Base plate of a strip-fed stamping die, 20 a year. Datum: plate centre, x along the strip, mm.

- Four guide bushings from above, seats ø54 x 45, flanges ø58, at (±104,−207), (104,207), (−100,207), true within 0.02.
- Scrap and parts drop from openings above: ø34 at (−55,0); ø13 at (−55,±35), (0,±35); at (55,0) an oval with R28 sides and R15 ends centred at y ±35. Guide pins need air below (±95,±130).
- On top: M10 at (±40,±132), (±105,±88); M8 at (−110,±64.25), (0,±64.25), (−163,±128); 12 mm dowels at (0,±100).
- Supports below cover x ±23 and ±(114 to 160), the middle one with 18 mm wide chutes from under (0,±35) into the channel on its −x side; M12 at (±146,±70), (±146,±200), (0,±132).
- Stops on top at (0,±205), held by M12 screws from below.
- ø12 springs rise through at (−100,±36), (100,±49.5), on M16 plugs.
- M20 eyes in the long sides.
- Load: 176 kN over a 91 mm gap, spread over the middle 305 mm of y.
- Room: 550 x 560.

The plate carries the die over two open channels and holds the guide bushings true. Mild steel S235 is enough: with 203 of the loaded 305 mm left beside the 102 mm oval opening, 176 kN over 91 mm gives 49 MPa at 49 mm thickness. That thickness also holds the 45 mm bushing seats.

At 350 x 500 mm the outline leaves 14 mm outside the bushing flanges and 15 mm outside the supports.

It is milled, drilled and ground. The bushing seats and dowel holes are then jig-ground in one holding, because the guides have no play to take up an error. Dowel holes are 0.02 mm under size, so the dowels stay here.

Each drop hole is 1 mm a side wider than the opening above, so nothing catches on a step. The M16 threads run 38 mm up from below, and their 14 mm core lets the springs through. The M20 holes sit at y ±135 on the exit side but at ±165 on the entry side, where ±135 would cut into the M8 holes at ±128.

CAD program (CadQuery, mm):

```python
"""Lower shoe."""

import math
import cadquery as cq


def four(x, y):
    return [(-x, -y), (x, -y), (x, y), (-x, y)]


def two(x, y):
    return [(x, -y), (x, y)]


PITCH = {8: 1.25, 10: 1.5, 12: 1.75, 16: 2, 20: 2.5}
CORE = {8: 6.8, 10: 8.5, 12: 10.2, 16: 14, 20: 17.5}
CLEAR = {8: 9, 10: 11, 12: 13.5}
CBORE = {8: 15, 10: 18, 12: 20}
THREAD = {8: 18, 10: 25, 12: 28, 16: 38, 20: 35}  # depth of full thread
RUNOUT = 2  # pitches of drilled hole under a blind thread
CBORE_DEPTH = 14
EDGE = 1  # chamfer on plates
BREAK = 0.5  # chamfer on the handling holes' mouths
FLANGE_R, FLANGE_END_R, FLANGE_BORE, FLANGE_HOLE, FLANGE_HOLE_Y = 26, 13, 30, 9, 35
FLANK = math.asin((FLANGE_R - FLANGE_END_R) / FLANGE_HOLE_Y)
FEED, STRIP_W, STRIP_PLAY = 55, 102, 0.25
BORE_PLACE = [(-FEED, 0)]  # station 1, over the left channel
PIERCE_PLACES = two(-FEED, FLANGE_HOLE_Y)
PILOT_PLACES = two(0, FLANGE_HOLE_Y)  # station 2, over the middle parallel
BLANK_X = FEED  # station 3, over the right channel
SHOE_W = 350
SHOE_L = 500
SHOE_T = 49
SIDE_SCREW_X, SIDE_SCREW_YS, MIDDLE_SCREWS = 146, (-200, -70, 70, 200), two(0, 132)
PARALLEL_SCREWS = [(x, y) for x in (-SIDE_SCREW_X, SIDE_SCREW_X) for y in SIDE_SCREW_YS] + MIDDLE_SCREWS
FEEDER_HOLES = two(-163, 128)
EYE_Y = -135
HANDLING_HOLES = two(SHOE_W / 2, -EYE_Y) + two(-SHOE_W / 2, 165)  # M20; one holds the eye, the rest take more eyes or straps
HANDLING_MOUTH = 20 + 2 * BREAK
STOP_PLACES = two(0, 205)
POST_X = 104
POST_Y = 207
POST_OFFSET = 4  # of one far post, so that the halves go together one way only
POSTS = four(POST_X, POST_Y)[:3] + [(POST_OFFSET - POST_X, POST_Y)]
BUSH_SEAT = 54
PLATE_W = 250
STACK_SCREWS = four(40, 132) + four(105, 88)  # M10
STACK_DOWELS = two(0, 100)
DOWEL_D = 12
DRIVE_FIT = -0.02
SHOE_DROP = 3
PINS = four(95, 130)
VENT = 8.5
GUIDE_L = 140
GUIDE_W = 26
GUIDE_X, GUIDE_Y = (GUIDE_L - PLATE_W) / 2, STRIP_W / 2 + STRIP_PLAY + GUIDE_W / 2
GUIDE_SCREW_XS = (-55, 55)
GUIDE_SCREWS = [p for x in GUIDE_SCREW_XS for p in two(GUIDE_X + x, GUIDE_Y)]
LIFTER_X, ENTRY_LIFTER_Y = 100, 36
EXIT_LIFTER_Y = (FLANGE_HOLE_Y + FLANGE_END_R + STRIP_W / 2) / 2  # under the unbroken edges of the blanked strip
LIFTERS = two(-LIFTER_X, ENTRY_LIFTER_Y) + two(LIFTER_X, EXIT_LIFTER_Y)


def slab(width, length, thickness, corner=EDGE):
    """A plate on z = 0 with its upright corners broken."""
    return (
        cq.Workplane("XY")
        .box(width, length, thickness, centered=(True, True, False))
        .edges("|Z")
        .chamfer(corner)
    )


def on_face(body, places, z):
    """Places on the underside (z = 0), or on the top face at z."""
    face = cq.Workplane(cq.Plane((0, 0, z), (1, 0, 0), (0, 0, 1 if z else -1)))
    return body.copyWorkplane(face).pushPoints([(x, y if z else -y) for x, y in places])


def holes(body, places, d):
    return on_face(body, places, SHOE_T).hole(d)


def tapped(body, places, m, z=0, blind=False):
    depth = THREAD[m] + RUNOUT * PITCH[m] if blind else None
    return on_face(body, places, z).cboreHole(CORE[m], m, THREAD[m], depth)


def counterbored(body, places, m, z=0, depth=CBORE_DEPTH):
    return on_face(body, places, z).cboreHole(CLEAR[m], CBORE[m], depth)


def handling_holes(body):
    for x, y in HANDLING_HOLES:
        side = cq.Workplane(cq.Plane((x, y, SHOE_T / 2), (0, 1, 0), (math.copysign(1, x), 0, 0)))
        body = (
            body.copyWorkplane(side)
            .pushPoints([(0, 0)])
            .cskHole(20, HANDLING_MOUTH, 90, THREAD[20])
            .pushPoints([(0, 0)])
            .hole(CORE[20], THREAD[20] + RUNOUT * PITCH[20])
        )
    return body


def flange_prism(offset, height, x=BLANK_X):
    """The flange's outline, grown by offset, as a rhombus with rounded corners, extruded up from z = 0."""
    r, end = FLANGE_R + offset, FLANGE_END_R + offset
    a, b = r / math.cos(FLANK), r / math.sin(FLANK)
    return (
        cq.Workplane("XY")
        .polyline([(x + a, 0), (x, b), (x - a, 0), (x, -b)])
        .close()
        .extrude(height)
        .edges("|Z and (>X or <X)")
        .fillet(r)
        .edges("|Z and (>Y or <Y)")
        .fillet(end)
    )


def drop_holes(body, height, wider):
    body = holes(body, BORE_PLACE, FLANGE_BORE + 2 * wider)
    body = holes(body, PIERCE_PLACES + PILOT_PLACES, FLANGE_HOLE + 2 * wider)
    body = body.cut(flange_prism(wider, height))
    return holes(body, PINS, VENT)


shoe = slab(SHOE_W, SHOE_L, SHOE_T)
shoe = holes(shoe, POSTS, BUSH_SEAT)
shoe = drop_holes(shoe, SHOE_T, SHOE_DROP)
shoe = holes(shoe, STACK_DOWELS, DOWEL_D + DRIVE_FIT)
shoe = tapped(shoe, GUIDE_SCREWS, 8, SHOE_T)
shoe = tapped(shoe, STACK_SCREWS, 10, SHOE_T)
shoe = tapped(shoe, FEEDER_HOLES, 8, SHOE_T, blind=True)
shoe = tapped(shoe, PARALLEL_SCREWS, 12)
shoe = tapped(shoe, LIFTERS, 16)
shoe = counterbored(shoe, STOP_PLACES, 12)
shoe = handling_holes(shoe)

result = shoe
```
